- The moving top of a carrier that lifts hospital trolleys. It also closes the body's opening, so that no hand or waste gets in.
- Datum: middle of its top face, lowered; z up.
- Opening: 1,140 × 602 mm. A rubber lip round it seals gaps of 3 to 6.5 mm, and touches 9 to 10 mm below the datum.
- Travel: 80 mm up, 82 at the hard stop, and 2 mm below the datum. The frame's highest point beneath is at z = -99.
- Carried at x = ±455, y = ±215, on rubber, under 8 mm pads that are welded beneath its top, as are ribs 32 mm high. Bushes with 20 mm heads, two at each place, 55 mm apart across, hold the pads down.
- Each pad has an M8 thread to lift the deck by, at x = ±455, y = ±270.
- Load: up to 3.0 kN spread along 1,080 mm near one side.
- In the middle, a 110 mm square reader window; at x = ±340, 18 mm sensors.
- Wiped with disinfectant; 60 a year.

Sixty a year rules out a pressing, so the deck is a pan folded from one laser-cut sheet of 3 mm stainless 304, with its corners welded.

Two limits set the skirt. At the upper stop the lip touches 92 mm below the top face, so the skirt must be deeper than that. At the lower stop it must stay above the frame, which allows 97 mm. I choose 94.

The skirt is also the main beam. The load's moment between the supports is 275 N m, and one side, 3 mm thick and 94 mm deep, carries it at 62 MPa even without help from the top.

At 1,130 × 592 mm the pan leaves 5 mm all round, within the lip's range. The bushes get 22 mm holes for their heads, and four more of these reach lifting threads below. The reader needs a real opening, since steel would screen it. Skirt rim, corners and openings are brushed to a radius of 0.5 mm for the hands that wipe them.

The part in build123d (millimetres):

```python
"""Deck. Its top face is z = 0; the skirt hides the stroke."""

import math
from build123d import *

SKIN = 1.5
BODY_Y = 307  # half the width over the skin; the screw heads make up 620
FLANK_X = 570  # seam between flank and nose
EDGE_R = 0.5
LIFT_X = 455
POST_Y = 215
SLEEVE_PCD = 55
DECK_GAP = 5  # all round the skirt, closed by the wipers
DECK_T, DECK_L, DECK_W, SKIRT = 3, 2 * (FLANK_X - DECK_GAP), 2 * (BODY_Y - 4 * SKIN - DECK_GAP), 94
DECK_SCREWS = [(x, y + dy) for x in (-LIFT_X, LIFT_X) for y in (-POST_Y, POST_Y) for dy in (-SLEEVE_PCD / 2, SLEEVE_PCD / 2)]
DECK_SCREW_ROOM = 22
EYE_Y = 270  # M8 in each pad, for a DIN 580 eye bolt to lift the deck by
EYES = [(x, y) for x in (-LIFT_X, LIFT_X) for y in (-EYE_Y, EYE_Y)]
WINDOW = 110
WINDOW_R = 10
PRESENCE_X, PRESENCE_D = 340, 18
UP = (Align.CENTER, Align.CENTER, Align.MIN)


def bent_strip(plane, points, thickness, radius):
    """The section of a bent sheet whose middle follows points."""
    with BuildSketch(plane) as section:
        with BuildLine():
            FilletPolyline(*points, radius=radius + thickness / 2)
            offset(amount=thickness / 2, side=Side.BOTH, kind=Kind.ARC)
        make_face()
        for end, before in ((points[0], points[1]), (points[-1], points[-2])):
            way = Vector(end) - Vector(before)
            with Locations(Location(end, math.degrees(math.atan2(way.Y, way.X)))):
                Rectangle(thickness, 1.5 * thickness, align=(Align.MIN, Align.CENTER), mode=Mode.SUBTRACT)
    return section.sketch


def pan(length, width, height, t):
    """A sheet with four sides folded up. Its corners are welded shut, but drawn with their root gap"""
    r, gap = t, 0.5
    with BuildPart() as folded:
        for plane, across, along in ((Plane.YZ, width, length), (Plane.XZ, length, width)):
            side = (across - t) / 2
            extrude(bent_strip(plane, [(-side, height), (-side, t / 2), (side, t / 2), (side, height)], t, r), along / 2 - r - t, both=True)
        with Locations((0, 0, r + t + gap)):
            with GridLocations(0, width - t, 1, 2):
                Box(length, t, height - r - t - gap, align=UP)
            with GridLocations(length - t, 0, 2, 1):
                Box(t, width - 2 * (t + gap), height - r - t - gap, align=UP)
    return folded.part


def window_outline(grow=0):
    with BuildSketch() as outline:
        RectangleRounded(WINDOW + 2 * grow, WINDOW + 2 * grow, WINDOW_R + grow)
    return outline.sketch


edge = EDGE_R

with BuildPart() as deck:
    add(pan(DECK_L, DECK_W, SKIRT, DECK_T), rotation=(180, 0, 0))
    extrude(window_outline(0.5), -DECK_T, mode=Mode.SUBTRACT)
    with Locations(*DECK_SCREWS, *EYES):
        Hole(DECK_SCREW_ROOM / 2, DECK_T)
    with Locations((-PRESENCE_X, 0), (PRESENCE_X, 0)):
        Hole(PRESENCE_D / 2 + 0.2, DECK_T)
    if edge:  # the skirt's rim and corners, and the openings in the top
        skirt = [e for e in deck.edges() if e.center().Z < -SKIRT / 2 and e.length > SKIRT / 2]
        fillet([*skirt, *deck.faces().sort_by(Axis.Z)[-1].inner_wires().edges()], edge)

result = deck.part
```
